- The part closes the back of a small quadcopter's body and blends it into the rotor rings.
- Datum: rotor pattern centre on the ground, nose toward -y, z up, mm.
- Rotor ducts: bore Ø48 at (±40.5, ±29.5), frame walls ending at z 24.5 inside and 27 outside, ring tops at z 28.8.
- Side covers start at x ±26 in the middle and ±19.5 beside the rotors. They are screwed down and can hold an edge below z 27.85.
- Nose cover meets it at y -12, 28.6 wide; its tongue, 7.5 wide, hooks 2.2 under the crown at z 45.
- 1.4 x 4 screws from below at (±16.4, -43.3) and (±16.9, 43.6), heads at z 23.4.
- Label 10.6 x 14.2 x 0.25, centred at (0, 4.5, 45.2), sloping 6.5° down to the rear.
- Power key Ø4.5 at (0, 29); its Ø6.5 flange, with a 0.9 wide nib, stops at z 37.6.
- Leads below arch up to z 41 ahead of y 7.
- Bumps of 8 N; 200,000 a year; straight-opening moulds.

White ABS, injection moulded: the cavity gives the visible outside and the inlet curves, the core the inside. The wall is 0.95 mm, since the arched crown stiffens it and mass counts.

The crown falls from about 46 mm at the nose seam to 33 mm at the tail, which clears the 41 mm leads where they run. The shoulders carry the rounded duct inlets, so air enters past the body without a sharp edge.

Four screw bosses sit at the corners. Between them, a tongue 4 mm wide reaches 1.8 mm under each side cover, so the covers hold the middle down without more screws. The mould is gated at one tongue, where the mark is hidden.

The label lies in a 0.25 mm recess on a low plinth, flush with its rim. A collar down to z 37.6 guides the key and stops its flange; a 1.3 mm notch takes the nib, so the key cannot turn.

CAD program (build123d, mm):

```python
"""Shell."""

import math
from functools import cache
from build123d import *

WALL = 0.95
DRAFT = 0.75
SEAM_GAP = 0.15
SCREW_D = 1.4
PILOT_D = 1.1
SHORT_SCREW = 4
PILOT_SPARE = 0.6
ROTOR_X, ROTOR_Y = 40.5, 29.5
DUCT_R, RING_R = 24, 29.6
BELL_R, LIP_R, NOTCH_R = 4.1, 1.3, 2.8
SEAM_Z = 24.5
LIP_Z = 27
RING_TOP = 28.8
FRONT_ROOT, REAR_ROOT = -135, 123  # where each ring runs out on a tangent toward the body
SHOULDER_X = (33, 20, 15.5, 10.5)
SHOULDER_RISE = ((-62, 0.1), (-46.5, 1.2), (-31, 3.9), (-15.5, 4.6), (0, 4.6), (15.5, 4.1), (31, 2.8), (46.5, 0.7), (62, 0.1))
COVER_BRIDGE_X, COVER_ROOT_X = 26, 19.5
LUG_D = 3.8
LUG_SEAT_Z = 23.4
TAIL_SCREW = (16.9, 43.6)
BODY_W, NOSE_Z, CROSS_SEAM_Y = 14.3, 32.5, -12
OPENING_W = BODY_W + 0.25
BACK_ROWS = ((-14, 46.4, (11.6, 44.6), (BODY_W, NOSE_Z)), (3, 45.0, (11.2, 43.3), (BODY_W, NOSE_Z)),
             (20, 42.3, (10.6, 40.6), (BODY_W, 31.6)), (37, 38.1, (9.7, 36.4), (BODY_W, 29.8)),
             (54, 32.4, (8.6, 30.7), (BODY_W, 27.3)))
TAIL_Y, TAIL_W, TAIL_CORNER_Y, TAIL_LEAN = 52, 9.8, 48, 8
TAB_W = 2
TAB_L = 1.8
EAR_SCREW = (16.4, -43.3)
PANEL_AT = (0, 4.5, 45.2)
PANEL_TILT = -6.5
PANEL_SIZE = (10.6, 14.2)
PANEL_T = 0.25
PLINTH_RIM = 1.1
KEY_Y = 29
KEY_D = 4.5
KEY_SEAT_Z = 37.6
SIDES = (1, -1)
UP = (Align.CENTER, Align.CENTER, Align.MIN)


def polar(r, angle, about=(0, 0)):
    return about[0] + r * math.cos(math.radians(angle)), about[1] + r * math.sin(math.radians(angle))


def lean(height, draft=DRAFT):
    return abs(height) * math.tan(math.radians(draft))


def both(*points):
    """Each point (x, y) and its image on the other side of the aircraft."""
    return [(side * x, y) for x, y in points for side in SIDES]


def mirrored(half):
    """A closed outline from its half at positive x."""
    return [*half, *((-x, y) for x, y in reversed(half))]


def brick(xs, ys, zs):
    (x0, x1), (y0, y1), (z0, z1) = sorted(xs), sorted(ys), sorted(zs)
    return Solid.make_box(x1 - x0, y1 - y0, z1 - z0, Plane((x0, y0, z0)))


def prism(outline, start, end, draft=0.0, plane=Plane.XY):
    """An outline drawn at start and extruded to end, narrowing by the draft."""
    wire = lambda points, level: Wire.make_polygon([plane.from_local_coords((*p, level)) for p in points])
    if not draft:
        return Solid.extrude(Face(wire(outline, start)), plane.z_dir * (end - start))
    clockwise = sum((b[0] - a[0]) * (b[1] + a[1]) for a, b in zip(outline, [*outline[1:], outline[0]]))
    narrow = inset_line([outline[-1], *outline, outline[0]], math.copysign(lean(end - start, draft), clockwise))[1:-1]
    sides = [Face(Wire.make_polygon([plane.from_local_coords(p) for p in ((*outline[k - 1], start), (*outline[k], start), (*narrow[k], end), (*narrow[k - 1], end))]))
             for k in range(len(outline))]
    return Solid(Shell([Face(wire(outline, start)), *sides, Face(wire(narrow, end))]))


def rib(xs, ys, root, tip, draft=0.6, plane=Plane.XY):
    (x0, x1), (y0, y1) = sorted(xs), sorted(ys)
    return prism([(x0, y0), (x1, y0), (x1, y1), (x0, y1)], root, tip, draft, plane)


def post(at, d, root, tip, draft=DRAFT, plane=Plane.XY):
    """A round boss or core pin, d across at its root."""
    foot = Plane(plane.from_local_coords((*at, root)), x_dir=plane.x_dir, z_dir=plane.z_dir * (tip - root))
    if not draft:
        return Solid.make_cylinder(d / 2, abs(tip - root), foot)
    return Solid.make_cone(d / 2, d / 2 - lean(tip - root, draft), abs(tip - root), foot)


def turned(profile, at=(0, 0)):
    """A profile of (radius, height) revolved about an upright axis."""
    face = Face(Wire.make_polygon([(r, 0, z) for r, z in profile]))
    return Solid.revolve(face, 360, Axis.Z).moved(Pos(*at))


def pilot(at, mouth, tip, plane=Plane.XY):
    """The cored hole for a thread-forming screw, with its lead-in."""
    way = math.copysign(1, tip - mouth)
    end = tip + way * PILOT_SPARE
    hole = turned([(0, mouth), (SCREW_D / 2, mouth), (PILOT_D / 2, mouth + way * 0.25), (PILOT_D / 2, end), (0, end)], at)
    return hole.moved(plane.location)


def inset_line(points, by):
    """A polyline moved to its right by a wall's thickness."""
    ways = [(Vector(b) - Vector(a)).normalized() for a, b in zip(points, points[1:])]
    sides = [Vector(w.Y, -w.X) for w in ways]
    moved = [Vector(p) + (a + b) * (by / (1 + a.dot(b))) for p, a, b in zip(points, [sides[0], *sides], [*sides, sides[-1]])]
    return [(p.X, p.Y) for p in moved]


def across(shape):
    return shape.mirror(Plane.YZ)


def wing_plan(inset, z):
    """Two rings, the notch between them, and their tangents into the body."""
    r, root = RING_R - inset, 11
    front, rear = (ROTOR_X, -ROTOR_Y), (ROTOR_X, ROTOR_Y)
    notch = math.sqrt((RING_R + NOTCH_R) ** 2 - ROTOR_Y ** 2)
    meet = math.degrees(math.atan2(ROTOR_Y, notch))
    ahead, behind = polar(r, FRONT_ROOT, front), polar(r, REAR_ROOT, rear)
    roots = [(root, y + (x - root) / math.tan(math.radians(a))) for (x, y), a in ((behind, REAR_ROOT), (ahead, FRONT_ROOT))]
    with BuildSketch(Plane.XY.offset(z)) as plan:
        with BuildLine():
            Polyline(behind, *roots, ahead)
            ThreePointArc(ahead, polar(r, -45, front), polar(r, meet, front))
            ThreePointArc(polar(r, meet, front), (ROTOR_X + notch - NOTCH_R - inset, 0), polar(r, -meet, rear))
            ThreePointArc(polar(r, -meet, rear), polar(r, 45, rear), behind)
        make_face()
    return plan.sketch


@cache
def wing(inset=0.0):
    """The top of the right-hand rings with their bell mouths, and the shoulder that rises to the body."""
    top, far = RING_TOP - inset, ROTOR_X + RING_R + 5
    x0, x1, x2, x3 = (x - 0.4 * inset for x in SHOULDER_X)
    from_rotor = lambda edge: math.hypot((edge @ 0.5).X - ROTOR_X, abs((edge @ 0.5).Y) - ROTOR_Y)
    with BuildPart() as deck:
        for y, rise in SHOULDER_RISE:
            with BuildSketch(Plane.XZ.offset(-y)):
                with BuildLine():
                    Bezier((x0, top), (x1, top), (x2, top + 0.1 * rise), (x3, top + 1.9 * rise))
                    Polyline((x3, top + 1.9 * rise), (x3, 20), (far, 20), (far, top), (x0, top))
                make_face()
        loft()
        extrude(wing_plan(inset, SEAM_Z - inset), amount=20, mode=Mode.INTERSECT)
        with Locations((ROTOR_X, ROTOR_Y, SEAM_Z - 2), (ROTOR_X, -ROTOR_Y, SEAM_Z - 2)):
            Cone(DUCT_R + inset - lean(2), DUCT_R + inset + lean(18), 20, align=UP, mode=Mode.SUBTRACT)
        high = lambda edges: [e for e in edges if e.bounding_box().min.Z > top - 0.5]
        fillet([e for e in high(deck.edges()) if abs(from_rotor(e) - DUCT_R - inset) < 0.3], BELL_R - inset)
        rim = [f for f in deck.faces() if abs(f.normal_at().Z) < 1e-3 and f.center().X > 11.1 and from_rotor(f.edges()[0]) > DUCT_R + 2]
        fillet(high(e for f in rim for e in f.edges()), LIP_R - inset)
    return deck.part


def crowned(rows, foot, inset):
    """A smooth body through sections with an arched crown and flat flanks."""
    with BuildPart() as body:
        for y, crown, *corners in rows:
            tangent = (corners[0][0] / 2, crown)
            flank = inset_line([tangent, *corners, *foot], inset)[1:]
            with BuildSketch(Plane.XZ.offset(-y)):
                with BuildLine():
                    ThreePointArc(flank[0], (0, crown - inset), (-flank[0][0], flank[0][1]))
                    Polyline(*mirrored(flank))
                make_face()
        loft()
    return body.part


@cache
def back(inset=0.0):
    """The fuselage behind the cross seam."""
    with BuildPart() as body:
        add(crowned(BACK_ROWS, [(BODY_W + 0.15, 23)], inset))
        corner = (TAIL_W + 2 * (BODY_W - TAIL_W), 2 * TAIL_CORNER_Y - TAIL_Y)
        plan = mirrored(inset_line([(0, TAIL_Y), (TAIL_W, TAIL_Y), corner, (corner[0], -20)], inset)[1:])
        add(prism(plan, LIP_Z - 1 - inset, 48, TAIL_LEAN), mode=Mode.INTERSECT)
    return body.part


@cache
def top_skin(inset=0.0):
    with BuildPart() as skin:
        add([back(inset), wing(inset), across(wing(inset))])
    return skin.part


def under_lip():
    """What the lower frame fills under the lips of the rings."""
    with BuildPart() as room:
        add(brick((-90, 90), (-80, 80), (20, LIP_Z)))
        with GridLocations(2 * ROTOR_X, 2 * ROTOR_Y, 2, 2):
            Cylinder(DUCT_R + 2.6, 30, align=UP, mode=Mode.SUBTRACT)
    return room.part


def cover_plan(grow):
    """The part of the right wing that is a light cover."""
    a, b, y = COVER_BRIDGE_X - grow, COVER_ROOT_X - grow, ROTOR_Y
    return [(80, -70), (80, 70), (b, 70), (b, y + 3), (a, y - 3), (a, 3 - y), (b, -y - 3), (b, -70)]


def cover_room():
    return prism(cover_plan(SEAM_GAP / 2 + 0.1), 34, 22, DRAFT)


def nose_opening():
    return rib((-OPENING_W, OPENING_W), (-70, CROSS_SEAM_Y + 0.35), SEAM_Z - 1, 48, 0.6)


PANEL_PLANE = Plane(Pos(*PANEL_AT) * Rot(PANEL_TILT, 0, 0))


def hollow_top(solid, room, screws):
    """Takes the room out of a piece of the top skin, and leaves a boss over each screw."""
    with BuildPart() as part:
        add(solid)
        add(under_lip(), mode=Mode.SUBTRACT)
        add(room.cut(*(post(at, LUG_D - 0.05, LIP_Z, 33, 0) for at in screws)), mode=Mode.SUBTRACT)
        add([post(at, LUG_D - 0.25, LIP_Z, SEAM_Z) for at in screws])
        add([pilot(at, SEAM_Z, LUG_SEAT_Z + SHORT_SCREW - 0.1) for at in screws], mode=Mode.SUBTRACT)
    return part.part


def key_hole():
    return post((0, KEY_Y), KEY_D + 0.5, 42, KEY_SEAT_Z, 0.6)


with BuildPart() as shell:
    add(hollow_top(top_skin().cut(cover_room(), across(cover_room())), top_skin(WALL), both(EAR_SCREW, TAIL_SCREW)))
    add(nose_opening(), mode=Mode.SUBTRACT)
    # plinth and recess of the icon panel
    with BuildPart(mode=Mode.PRIVATE) as plinth:
        with BuildSketch(PANEL_PLANE.offset(-1.6)):
            RectangleRounded(PANEL_SIZE[0] + 2 * PLINTH_RIM + 0.9, PANEL_SIZE[1] + 2 * PLINTH_RIM + 0.9, 1.7)
        extrude(amount=1.6, taper=18)
    add(plinth.part - back(WALL / 2))
    with BuildSketch(PANEL_PLANE):
        RectangleRounded(PANEL_SIZE[0] + 0.3, PANEL_SIZE[1] + 0.3, 0.7)
    extrude(amount=-PANEL_T, taper=10, mode=Mode.SUBTRACT)
    # collar of the power key, with a notch that clocks it
    add(post((0, KEY_Y), KEY_D + 2.4, KEY_SEAT_Z, 42, 0) & back(WALL / 2))
    add([key_hole(), brick((-0.65, 0.65), (KEY_Y - 4, KEY_Y), (KEY_SEAT_Z - 1, KEY_SEAT_Z + 1.1))], mode=Mode.SUBTRACT)
    # tongues that the light covers hold down
    x, z = COVER_BRIDGE_X, RING_TOP - WALL - 0.05
    tongue = prism([(x - 2, z - WALL), (x + TAB_L, z - WALL), (x + TAB_L, z), (x - 0.08, z), (x - 0.08, z + 0.6), (x - 2, z + 0.7)], -TAB_W, TAB_W, plane=Plane.XZ)
    add([tongue, across(tongue)])

result = shell.part
```
